- Lets a 0.5 mL tube run in a centrifuge bore made for 2 mL tubes. Datum: bore axis, z out of the bore from the tube seat; mm.
- Bore: 11.1 across with a 0.3 edge chamfer, straight to z −36.5. It leans 40 degrees from the rotor's axis, its mouth centre at radius 32.4.
- Seat: a hollow sphere of radius 50.8; supports a rim of 13 across all round, at the rim's outer edge.
- Tube: 0.5 mL type, standard hole 8.1, about 1.1 g full, hangs by its own rim.
- Speed: 14,500 rpm.
- Put in and taken out by hand; steam at 121 °C for 20 minutes, samples, ethanol.
- Used in opposite pairs, two per machine: 6,000 a year.

Polypropylene stands the steam and most reagents, and moulds cheaply at 6,000 a year. The adapter is a sleeve with a closed end, 10.8 mm across, so it slides in the bore with 0.3 mm of play.

A flange of 13 mm, 1.2 mm thick, hangs on the seat as a large tube's rim would. Adapter and tube weigh about 2.2 g together and pull outward with some 210 N, of which 135 N runs along the bore. Across the flange's root that is 135 / (π × 10.8 × 1.2) = 3.3 MPa in shear. Bending weighs more: the seat bears the flange at its edge, 1.1 mm outside the root, which gives 135 × 1.1 / (π × 10.8 × 1.2² / 6) = 18 MPa. Polypropylene yields at about 30 MPa at room temperature, so the flange holds, with less to spare in a warm rotor.

The hole is 8.2 mm at the mouth and narrows to 7.8 mm at 22 mm depth, which gives the core its draft; a 0.5 mm chamfer leads the tube in. Below that, inside and outside taper together, so the walls stay between 1.1 and 1.3 mm. The end stops well above the bore's bottom, and the flange alone carries the load.

The model, in CadQuery:

```python
"""Large adapter. Takes a 0.5 mL tube: hole 8.1."""

import cadquery as cq

TUBE_D = 10.8
TUBE_RIM_D = 13
TUBE_RIM = 1.2

r = TUBE_D / 2

result = (
    cq.Workplane("XZ")
    .polyline([
        (4.1, TUBE_RIM - 0.5),
        (4.6, TUBE_RIM),
        (TUBE_RIM_D / 2, TUBE_RIM),
        (TUBE_RIM_D / 2, 0),
        (r, 0),
        (r - 0.2, -22),
        (3.8, -30),
        (0, -31),
        (0, -29.9),
        (2.7, -29.2),
        (3.92, -21.8),
    ])
    .close()
    .revolve(360, (0, 0, 0), (0, 1, 0))
)
```
